A laboratory rig must show its safety notice where people work. The notice lies flat on the rig's deck. Datum: the deck's rear left corner; x right, y to the rear, in mm.

- A breadboard, 50 × 56, is stuck on top of it, centred at (30, -30).
- Beside the breadboard, at least 130 × 80 stays free for print.
- Two round spacers of 5 mm diameter stand on the bare deck at (9, -72.5) and (25.5, -72.5), and must not rest on the notice.
- A pump's foot begins at x 243.5, and a trap lies in front of y -96.
- A clip grips the breadboard, notice and deck together. It opens to 20, and the other two take up 18.
- Indoors, with the odd splash. 5 a year.

White card, 0.5 mm thick, takes print and lies flat when glued down. It brings the clipped stack to 18.5 mm, within the 20 mm jaw.

The size is 200 × 94 mm. Placed from x 3 to 203 and from the deck's rear edge to y -94, it runs under the whole breadboard, which therefore sits level. To the right of the breadboard 148 × 94 mm remain for the notice. The card stops 2 mm short of the trap's area and well clear of the pump.

Two 6 mm holes let the spacers stand on the deck itself, with 0.5 mm of room all round. A laser cuts outline and holes in one pass, so no die is needed. Card doesn't stand soaking, and a wet one doesn't come off whole: the breadboard is stuck on it, and the pump driver is screwed down over its front left corner. So the notice is cut off along the breadboard's right edge and peeled away, and a new piece of 148 × 94 mm is glued in its place. If the card is soaked under the breadboard too, breadboard and driver must come off first.

The part in build123d (millimetres):

```python
"""Warning card. The origin is the middle of its underside, which lies at CARD_AT from the deck's rear left corner."""

from build123d import *

CARD_AT, CARD_L, CARD_W, CARD_T = (103, -47), 200, 94, 0.5
DRIVER_AT = (19, -92)
DRIVER_HOLES, DRIVER_SPACER = [(-10, -19.5), (-10, 19.5), (6.5, 19.5)], (5, 2.7, 3)  # spacer: outside, bore, height
DRIVER_PILOTS = [(DRIVER_AT[0] + x, DRIVER_AT[1] + y) for x, y in DRIVER_HOLES]


def card_blank():
    with BuildSketch() as blank:
        Rectangle(CARD_L, CARD_W)
        with Locations(*[(x - CARD_AT[0], y - CARD_AT[1]) for x, y in DRIVER_PILOTS[1:]]):  # for the pump driver's rear spacers
            Circle(DRIVER_SPACER[0] / 2 + 0.5, mode=Mode.SUBTRACT)
    return blank.sketch


blank = card_blank()
with BuildPart() as card:
    extrude(blank, amount=CARD_T)

result = card.part
```
